- Stops the battery of a racing quadcopter from sliding on the roof plate under its strap.
- The battery is up to 60 × 31 × 28 mm; the payload is 72 g. Full thrust is 5.4 times the craft's weight, so the payload presses with up to 3.8 N.
- Datum: craft centre, +y to the tail. The strap passes through slots whose inner edges are at x ±16.
- A cable grommet ends at y −29.8 in front, and a raised tail piece starts at y 45.
- The roof has eight openings that must stay open: four rows a side, 10.3 apart. Each is a parallelogram from x 2.3 to 11.4 and 5.8 long in y. The first starts at y −20.6 on its inner edge and runs 4.4 further back at its outer edge. Corners have a 1.1 radius.
- Outdoors, sun and damp. 5,000 a year.

Grip is the whole job, so the pad is rubber. EPDM stands sun and damp. Self-adhesive sheet 1.5 mm thick needs no fasteners, and one stroke of a steel-rule die cuts outline and openings together; a mould would add nothing to a flat piece.

It is 29 mm wide, which leaves 1.5 mm to each strap slot, so the strap doesn't rub its edge. Front and rear edges roughly follow the slant of the openings. The front point stops more than 2 mm short of the grommet.

The eight openings repeat those in the roof exactly. Between rows about 4 mm of rubber remains, with 4.6 mm down the middle and 3.1 mm at the sides, enough to peel and place the pad in one piece.

The part in build123d (millimetres):

```python
"""Battery pad."""

import math
from build123d import *

SLOT_X0, SLOT_X1, SLOT_Y, SLOT_H, SLOT_RISE, SLOT_PITCH, SLOT_ROWS, SLOT_R = 2.3, 11.4, -20.6, 5.8, 4.4, 10.3, 4, 1.1
PAD_T, PAD_CORNERS = 1.5, [(0, -27.6, 4), (14.5, -21, 2), (14.5, 30, 2), (0, 24, 4), (-14.5, 30, 2), (-14.5, -21, 2)]


def outline(corners, plane=Plane.XY):
    """A face with straight sides and round corners (x, y, radius)."""
    bends = []
    for before, (x, y, r), after in zip(corners[-1:] + corners[:-1], corners, corners[1:] + corners[:1]):
        here = Vector(x, y)
        a, b = (Vector(before[:2]) - here).normalized(), (Vector(after[:2]) - here).normalized()
        half = math.acos(a.dot(b)) / 2
        bends.append((here + a * (r / math.tan(half)), here + (a + b).normalized() * (r / math.sin(half) - r), here + b * (r / math.tan(half)), r))
    edges = []
    for (start, middle, end, r), following in zip(bends, bends[1:] + bends[:1]):
        edges += [Edge.make_three_point_arc(start, middle, end)] if r else []
        edges.append(Edge.make_line(end, following[0]))
    face = Face(Wire(edges))
    return plane * (face if face.normal_at().Z > 0 else -face)


CHEVRONS = [[(side * x, SLOT_Y + row * SLOT_PITCH + y, SLOT_R) for x, y in ((SLOT_X0, 0), (SLOT_X1, SLOT_RISE), (SLOT_X1, SLOT_RISE + SLOT_H), (SLOT_X0, SLOT_H))]
            for row in range(SLOT_ROWS) for side in (-1, 1)]

with BuildPart() as pad:
    with BuildSketch():
        add(outline(PAD_CORNERS))
        add([outline(slot) for slot in CHEVRONS], mode=Mode.SUBTRACT)
    extrude(amount=PAD_T)

result = pad.part
```
